A tracked mower's fixed road wheels sit between the walls of a folded steel channel. One spacer on each side fills the gap from bearing to wall.

Take the wheel's middle plane as datum. The bearing (25 × 47 × 12 mm, inner ring about 32 mm outside) has its outer face at 41 mm. The channel wall's inner face is at 54 mm. Inboard of the bearing, from 29 mm, lies a loose sleeve with a bore of 25.2 mm. The axle is 19.98 mm and goes in last, through wall, spacers and sleeve.

The wheel must go into the channel as one unit, with nothing falling out and the sleeve still in line. Once the axle is tightened, about 30 kN runs through wall, spacer and inner ring. Mud and water reach the outer end. We use 2,400 a year.

The gap is 13 mm, and a piece of 13 would jam on the way in. The outer part is therefore 12.7 mm long. With one at each side the wheel has 0.6 mm to spare, and tightening the axle draws the walls in to close it.

To stay put during fitting, the spacer has a spigot of 25.01 mm, a light press in the bearing. It runs through the 12 mm ring and 2.5 mm into the sleeve, which it holds in line. The 20 mm bore passes the axle, with a lead-in at each mouth.

The shoulder is 31 mm outside, just within the inner ring, so it clears the seal. The ring's bore is rounded by up to 1 mm at its mouth, so the shoulder bears on at least 182 mm², and 30 kN gives at most 165 MPa, within S235. The piece is turned from tube, so that spigot and bore run true to each other.

CAD program (CadQuery, mm):

```python
"""Wheel spacer."""

import cadquery as cq

WHEEL_W = 98
WHEEL_RECESS = 8
CHANNEL_W = 116
CHANNEL_T = 4
AXLE_D = 20
WHEEL_BEARING = (25, 47, 12)
SPACER_D = 31
SPACER_PRESS, SPACER_NOSE, ENTRY = 0.01, 2.5, 0.3  # a spacer's spigot is pressed through its bearing into the sleeve; the axle's nuts close the entry gap
WHEEL_HUB = WHEEL_W / 2 - WHEEL_RECESS
WHEEL_CLAMP = CHANNEL_W / 2


def turned(points):
    """A solid of revolution about z from its half section (radius, z)."""
    return cq.Workplane("XZ").polyline(points).close().revolve(360, (0, 0), (0, 1))


SPACERS = {  # outside, bore, length outside the bearing, bearing
    "wheel": (SPACER_D, AXLE_D, WHEEL_CLAMP - CHANNEL_T - WHEEL_HUB - ENTRY, WHEEL_BEARING),
}


def spacer_outline(outside, bore, length, bearing):
    """From the spigot's tip to the outer face; the bearing's face is z = 0."""
    spigot, tip = (bearing[0] + SPACER_PRESS) / 2, -bearing[2] - SPACER_NOSE
    return [(spigot - 0.5, tip), (spigot, tip + 0.5), (spigot, 0), (outside / 2, 0), (outside / 2, length - 1), (outside / 2 - 1, length)]


def spacer(outside, bore, length, bearing):
    """It stays in its bearing while the wheel is put in, and keeps the sleeve in line for the axle."""
    outline = spacer_outline(outside, bore, length, bearing)
    return turned(outline + lead_in(bore, outline[0][1], length))


def lead_in(bore, low, high):
    """A bore with a chamfer at each mouth, from the top down."""
    return [(bore / 2 + 0.5, high), (bore / 2, high - 0.5), (bore / 2, low + 0.5), (bore / 2 + 0.5, low)]


result = spacer(*SPACERS["wheel"])
```
